Technicians draw a power supply out of its server by this grip, with two fingers and up to 150 N at its middle, straight forward. It straddles a 40 mm fan whose outlet must stay open, and fixes to two upright steel ears, 0.8 mm thick, 8 mm high and reaching 7.8 mm ahead of the front plate, whose outer faces are 43.2 mm apart; each has a hole for a 2.5 x 6 mm countersunk screw, 4.4 mm ahead of the plate at mid-height. Nothing may stand outside the left ear, where the bay's wall is, or more than 2.5 mm outside the right one, where a mains plug goes (up to 3 mm ahead of the plate, the inlet's flange begins only 0.6 mm outside that ear); the air blown over it can reach 60 °C, and the yearly need is 200,000.

The grip is a rigid U in glass-filled nylon (PA6-GF30), injection moulded and parted at mid-height. The bar is only 5 mm high, so it covers little of the fan's outlet. It stands 27.8 mm out and leaves 33 mm between the arms for two fingers.

Bar and arms are cored from both sides to a 1.6 mm web, which keeps the walls even. With the bar's ends taken as free, 150 × 38 / 4 = 1,425 N·mm gives about 80 MPa at mid-bar. The real ends are stiffer.

Each foot has a recess 0.8 mm deep that takes the ear flush with the handle's side. With 0.1 mm of play above and below, it stops the handle from turning on its screws. The screws form their thread in 2.15 mm pilot holes; 75 N over 2.5 x 5.2 mm is 6 MPa of bearing.

The part in CadQuery (millimetres):

```python
"""Handle. The origin is on the front plate's outer face, midway between the ears and at their mid-height; y points into the case, z up. Parted at z = 0."""

import math

import cadquery as cq

T, R = 0.8, 0.8  # sheet, inside bend radius
FAN_X = 21.6
HANDLE_W = 2 * FAN_X
HANDLE_OUT = 27.8
BAR_H = 5
BAR_W = 5
FOOT_L, FOOT_H, FOOT_W = 9.8, 11.8, 6
EAR_L, EAR_H, EAR_HOLE_Y = 7.8, 8, -4.4
PILOT = 2.15
DRAFT = 1.5


def outline(*corners):
    """A closed wire from corners (x, y) or (x, y, radius)."""
    wire = cq.Wire.makePolygon([cq.Vector(c[0], c[1], 0) for c in corners], close=True)
    for x, y, radius in (c for c in corners if len(c) == 3):
        corner = min(wire.Vertices(), key=lambda v: math.hypot(v.X - x, v.Y - y))
        wire = wire.fillet(radius, [corner])
    return wire


def span(x0, x1, y0, y1, radius):
    """The corners of a rectangle between its sides."""
    return [(x, y, radius) for x, y in ((x0, y0), (x1, y0), (x1, y1), (x0, y1))]


def pocket(*corners):
    """A drafted pocket from the bar's top down to the web."""
    depth = (BAR_H - web) / 2
    top = outline(*corners).moved(cq.Location((0, 0, BAR_H / 2)))
    floor = top.offset2D(-depth * math.tan(math.radians(DRAFT)), "intersection")[0]
    return cq.Workplane(obj=cq.Solid.makeLoft([top, floor.moved(cq.Location((0, 0, -depth)))]))


def handle_cores():
    """The right foot's recess for the ear and its pilot hole."""
    y0, y1 = -EAR_L - 0.15, 1
    recess = cq.Sketch().rect(y1 - y0, EAR_H + 0.2).vertices().fillet(0.3)
    core = (
        cq.Workplane("YZ", origin=(HANDLE_W / 2 - T, (y0 + y1) / 2, 0))
        .placeSketch(recess)
        .extrude(T, taper=-2)
    )
    pilot = (
        cq.Workplane("YZ", origin=(HANDLE_W / 2 - FOOT_W - 0.2, EAR_HOLE_Y, 0))
        .circle(PILOT / 2)
        .extrude(FOOT_W + 0.2)
    )
    return core.union(pilot)


side, front, wall, web, back = HANDLE_W / 2, -HANDLE_OUT, 1.3, 1.6, -R - 0.1

# the upper half
right = [
    (side - 2.6, front),
    (side, front + 2),
    (side, -FOOT_L + 1),
    (side - BAR_W, -FOOT_L + 1),
    (side - BAR_W, front + BAR_W + 4, 2),
    (side - BAR_W - 5, front + BAR_W, 2),
]
left = [(-c[0], *c[1:]) for c in reversed(right)]
handle = (
    cq.Workplane("XY")
    .newObject([outline(*right, *left)])
    .toPending()
    .extrude(BAR_H / 2, taper=DRAFT)
)
handle = handle.edges(">Z").filter(lambda e: e.Center().y < front + 2).fillet(1.4)

# foot
foot = (
    cq.Workplane("XY")
    .moveTo(side - FOOT_W / 2, (back - FOOT_L) / 2)
    .rect(FOOT_W, back + FOOT_L)
    .extrude(FOOT_H / 2, taper=DRAFT)
)
foot = foot.cut(
    cq.Workplane("XZ")
    .polyline([(side - FOOT_W, BAR_H / 2), (side - 2.4, FOOT_H / 2), (side - FOOT_W, FOOT_H / 2)])
    .close()
    .extrude(FOOT_L)
)
handle = handle.union(foot).union(foot.mirror("YZ"))

# pockets
side_pocket = pocket(*span(side - BAR_W + wall, side - wall, front + 9.5, -FOOT_L - 0.3, 0.5))
corner_pocket = pocket(
    (side - 11, front + 2.2, 0.5),
    (side - 3.2, front + 2.2, 0.5),
    (side - wall, front + 3.6, 0.5),
    (side - wall, front + 8.2, 0.5),
    (side - BAR_W + 0.8, front + 8.2, 0.5),
    (side - 9.6, front + BAR_W - wall),
    (side - 11, front + BAR_W - wall, 0.5),
)
for tool in (side_pocket, corner_pocket):
    handle = handle.cut(tool).cut(tool.mirror("YZ"))
handle = handle.cut(
    pocket(*span(-side + 11 + wall, side - 11 - wall, front + 2.2, front + BAR_W - wall, 0.5))
)

handle = handle.union(handle.mirror("XY"))
cores = handle_cores()
result = handle.cut(cores).cut(cores.mirror("YZ"))
```
